A drone's battery pack slides into a tunnel and is pulled out between finger and thumb. The thumb lifts a latch from below; this lid closes the pack and gives the finger its hold.

Datum: x to the tail from the pack's front, y to the right from its middle, z = 0 at the seam with the case; mm.
- Case: ABS, 30.8 wide outside, 28.8 inside, open upward.
- Battery socket in the middle of the case's front wall, top at z -4.1, in a notch that runs up to the seam, 11.1 wide there. The notch is to be closed above the socket, but for a slit at y 0 for the charging lamp.
- Tunnel 31.2 wide at x 22, with its roof there at z 1.2, rising 0.55° to the tail; its sides open likewise. The pack must not rattle when home.
- The tail opening, 35 wide and up to z 3.1 at x 71, is to be closed, with nothing behind x 75.
- Cell from x 10.7 to 64.7, top at z -1.1 under soft foam; it must not slide tailward.
- Charging board with a 2 mm hole at (4.25, -9), top face at z -3.1, to be held down. Its Micro-USB socket, 8 wide and 3 high, stands on it at the right wall, with its middle at x 5.75, and must stay clear.
- Latch tongue, top at z -12.7: it needs 1.4 of lift near x 64 and must not be bent much further.

Needed: 50,000 a year, never opened again.

The finger can only pull if it has something to pinch against the thumb, and nothing may stick out behind the tail. So the lid's end has a recess, 18 mm wide, with its floor 8.7 mm below the seam and three ridges across it. The thumb pushes up right under it.

The recess's front wall does two more jobs: it stops the cell from sliding back, and a tab below it stops the tongue after 1.75 mm of lift, before the tongue is overbent.

ABS welds well to an ABS case, and a pack that is never opened needs no screws, so the lid is moulded in ABS, 1 mm thick, and welded on by ultrasound. A flat seam face would weld poorly, so a pointed ridge, 0.25 mm high and 0.5 mm wide, runs along the middle of the case's walls and melts into them. It is broken at the recess and at both sockets' notches, where there is no wall to melt into; the USB socket's top lies only 0.1 mm below the seam. A lip inside the case's walls sets it first. A post with a 1.85 mm peg enters the charging board's hole and holds the board down.

Low ramps near the tail, up to 0.45 mm high on top and sides, take up the gap that the tunnel's 0.55° opens. About 0.2 mm of play a side remains; that it doesn't rattle is to be tested.

CAD program (FreeCAD, mm):

```python
"""Battery lid, drawn in the drone's coordinates: the brief's datum lies at x -25, y 0, z 30.1."""

import math
import FreeCAD as App
import Part
from FreeCAD import Vector

DRAFT = 0.6
FAR = 120  # reach of cutters
LEAD_IN = 0.3
TAIL_Y, TAIL_X = 17.4, 46
FIT = 0.15
BOARD_HOLE = 2
PACK_X, PACK_Y, PACK_Z, PACK_TOP, PACK_WALL = -25, 15.4, 16.1, 31.1, 1
PACK_END = [(47.2, 12), (48.6, 32.8)]
LATCH_T = 1.3
BARB_Y = 3
LATCH_LIFT = 1.75
SCOOP_X, SCOOP_Y, SCOOP_Z, RIDGE, RIDGE_PITCH = 41, 9, 21.4, (1.4, 0.6), 2  # the finger's recess over the thumb pad, and the ridges on both
CELL = (54, 28, 10)
CELL_X = 12.7
CHARGER = (28.4, 9, 0.8)
CHARGER_Z = 26.2
CHARGER_PEG = (-20.75, -9)
USB_NOTCH, LAMP_SLIT = 8.4, 1.6  # for a Micro-USB B socket, 8 x 3 over its flange
PLUG = (5, 10, 5)
PLUG_Z = 23.5
WELD = (0.5, 0.25)  # width and height of the ridge that melts


def oblong(x0, x1, y0, y1):
    return [(x0, y0), (x1, y0), (x1, y1), (x0, y1)]


def inset(points, d):
    """A counter-clockwise outline with every side moved in by d."""
    moved = []
    for a, b, c in zip(points[-1:] + points, points, points[1:] + points[:1]):
        m, n = (Vector(p[1] - q[1], q[0] - p[0], 0).normalize() for p, q in ((a, b), (b, c)))
        step = (m + n) * (d / (1 + m.dot(n)))
        moved.append((b[0] + step.x, b[1] + step.y))
    return moved


def prism(points, z0, z1, slope=DRAFT):
    """An outline that holds at z0 and narrows by its draft toward z1."""
    narrowing = abs(z1 - z0) * math.tan(math.radians(slope))
    root = [Vector(x, y, z0) for x, y in points]
    tip = [Vector(x, y, z1) for x, y in inset(points, narrowing)]
    rings = [root[::-1], tip]
    rings += [[root[i - 1], root[i], tip[i], tip[i - 1]] for i in range(len(points))]
    faces = [Part.Face(Part.makePolygon(ring + ring[:1])) for ring in rings]
    return Part.makeSolid(Part.makeShell(faces))


def across(points, y0=-FAR, y1=FAR):
    """An outline in x and z, drawn from y0 to y1."""
    profile = [Vector(x, y0, z) for x, z in points]
    return Part.Face(Part.makePolygon(profile + profile[:1])).extrude(Vector(0, y1 - y0, 0))


def facet(p, q, z, lean):
    """A cutter outside the plane through the level edge p to q of a counter-clockwise outline, leaning in by lean."""
    out = Vector(q[1] - p[1], p[0] - q[0], 0).normalize() * math.cos(math.radians(lean)) + Vector(0, 0, math.sin(math.radians(lean)))
    block = Part.makeBox(2 * FAR, 2 * FAR, FAR, Vector(-FAR, -FAR, 0))
    block.Placement = App.Placement(Vector(p[0], p[1], z), App.Rotation(Vector(0, 0, 1), out))
    return block


def pair(shape):
    """A feature on the right side and its twin on the left."""
    return [shape, shape.mirror(Vector(0, 0, 0), Vector(0, 1, 0))]


PACK_SEAM = PACK_TOP - PACK_WALL
CELL_END = CELL_X - CELL[0] / 2


def pack_end(z0, z1):
    """The battery's end plate, which closes the tail, between two heights."""
    (xa, za), (xb, zb) = PACK_END
    plate = prism(oblong(TAIL_X, xb + 1, -TAIL_Y + 0.1, TAIL_Y - 0.1), PACK_SEAM, z0 if z0 < PACK_SEAM else z1)
    way = -1 if z0 < PACK_SEAM else 1
    lean = math.degrees(math.atan2(xb - xa, zb - za))
    plate = plate.cut(facet((xb, -1), (xb, 1), PACK_SEAM, way * lean))
    plate = plate.cut(facet((xb, TAIL_Y - 7), (xb - 0.9, TAIL_Y), PACK_SEAM, way))
    return plate.cut(facet((xb - 0.9, -TAIL_Y), (xb, 7 - TAIL_Y), PACK_SEAM, way))


def pack_plan(d=0):
    return inset(oblong(PACK_X, TAIL_X + 1.1, -PACK_Y, PACK_Y), d)


def scoop(d=0):
    """The finger's recess in the pack's end, grown by d; its sides lean most, since the mould's halves shut off along them."""
    low, high = SCOOP_Z - d, PACK_END[1][1] + 1
    return prism(oblong(0, FAR, -SCOOP_Y - d, SCOOP_Y + d), low, high, -3).common(prism(oblong(SCOOP_X - d, FAR, -FAR, FAR), low, high, -1))


def ridges(last, z, y):
    """Three ridges across a face that looks up."""
    width, high = RIDGE
    profile = lambda x: [(x - width, z - 0.1), (x, z - 0.1), (x - 0.3, z + high), (x - width + 0.3, z + high)]
    return [across(profile(last - k * RIDGE_PITCH), -y, y) for k in range(3)]


def weld_ridge():
    """The ridge along the middle of the case's walls, broken at their notches for the battery socket and the USB socket."""
    width, high = WELD
    tip = PACK_SEAM - high
    ridge = prism(pack_plan((PACK_WALL - width) / 2), PACK_SEAM, tip, 42)
    ridge = ridge.cut(prism(pack_plan((PACK_WALL + width) / 2), PACK_SEAM, tip, -42))
    ridge = ridge.cut(prism(oblong(PACK_X, PACK_X + PACK_WALL, -PLUG[1] / 2 - 1, PLUG[1] / 2 + 1), PACK_SEAM + 1, tip - 1, 0))
    return ridge.cut(prism(oblong(PACK_X + PACK_WALL, CELL_END, USB_NOTCH, PACK_Y), PACK_SEAM + 1, tip - 1, 0))


lid = prism(pack_plan(), PACK_SEAM, PACK_TOP).fuse(pack_end(PACK_SEAM, PACK_END[1][1]))

# a lip that sets it in the case, and a tongue that closes the socket's notch, with a slit for the charging lamp
lip = prism(pack_plan(PACK_WALL + FIT), PACK_SEAM, PACK_SEAM - 0.9, 3)
lip = lip.cut(prism(pack_plan(2 * PACK_WALL + FIT), PACK_SEAM, PACK_SEAM - 0.9, -3))
lip = lip.cut(prism(oblong(PACK_X, CELL_END, USB_NOTCH, PACK_Y), PACK_SEAM, CHARGER_Z, 0))
lid = lid.fuse(lip)
lid = lid.fuse(pair(prism(oblong(PACK_X + 0.05, PACK_X + PACK_WALL + FIT, LAMP_SLIT / 2, PLUG[1] / 2), PACK_SEAM, PLUG_Z + PLUG[2] / 2 + FIT)))

# the ridge for the ultrasonic weld, drawn as moulded; the finger's recess cuts it off at the tail
lid = lid.fuse(weld_ridge())

# a post with a peg sets the charging board and holds it down; the lid lies over its USB socket at the other end
peg_root = Vector(*CHARGER_PEG, PACK_SEAM)
peg = Part.makeCylinder((BOARD_HOLE - FIT) / 2, PACK_SEAM - CHARGER_Z, peg_root, Vector(0, 0, -1))
peg = peg.makeChamfer(LEAD_IN, [e for e in peg.Edges if abs(e.CenterOfMass.z - CHARGER_Z) < 1e-6])
post_r = (BOARD_HOLE + 1) / 2
post_h = PACK_SEAM - (CHARGER_Z + CHARGER[2] + 0.05)
post = Part.makeCone(post_r, post_r - post_h * math.tan(math.radians(DRAFT)), post_h, peg_root, Vector(0, 0, -1))
lid = lid.fuse(peg.fuse(post))

# the finger's recess with its ridged floor; its front wall holds the cell back, and runs on down to stop the latch's tongue short of it
lid = lid.fuse(scoop(PACK_WALL).common(pack_end(PACK_END[0][1], PACK_SEAM).fuse(prism(pack_plan(), PACK_SEAM, PACK_Z))))
lid = lid.fuse(prism(oblong(SCOOP_X - PACK_WALL, SCOOP_X, -BARB_Y, BARB_Y), SCOOP_Z - PACK_WALL, PACK_Z + LATCH_T + LATCH_LIFT))
lid = lid.cut(scoop())
lid = lid.fuse(ridges(PACK_END[0][0] + 0.6, SCOOP_Z, SCOOP_Y + 0.3))

# ramps on its top and its sides take up the tunnel's draft
ramp = [(TAIL_X - 14, 0), (TAIL_X + 0.5, 0), (TAIL_X + 0.5, 0.45), (TAIL_X - 8, 0.4)]
lid = lid.fuse(pair(across([(x, PACK_TOP + rise) for x, rise in ramp], SCOOP_Y + 2, SCOOP_Y + 4)))
lid = lid.fuse(pair(prism([(x, PACK_Y + (rise or -0.1)) for x, rise in ramp], PACK_SEAM, PACK_TOP)))

result = lid.removeSplitter()
Part.show(result)
```
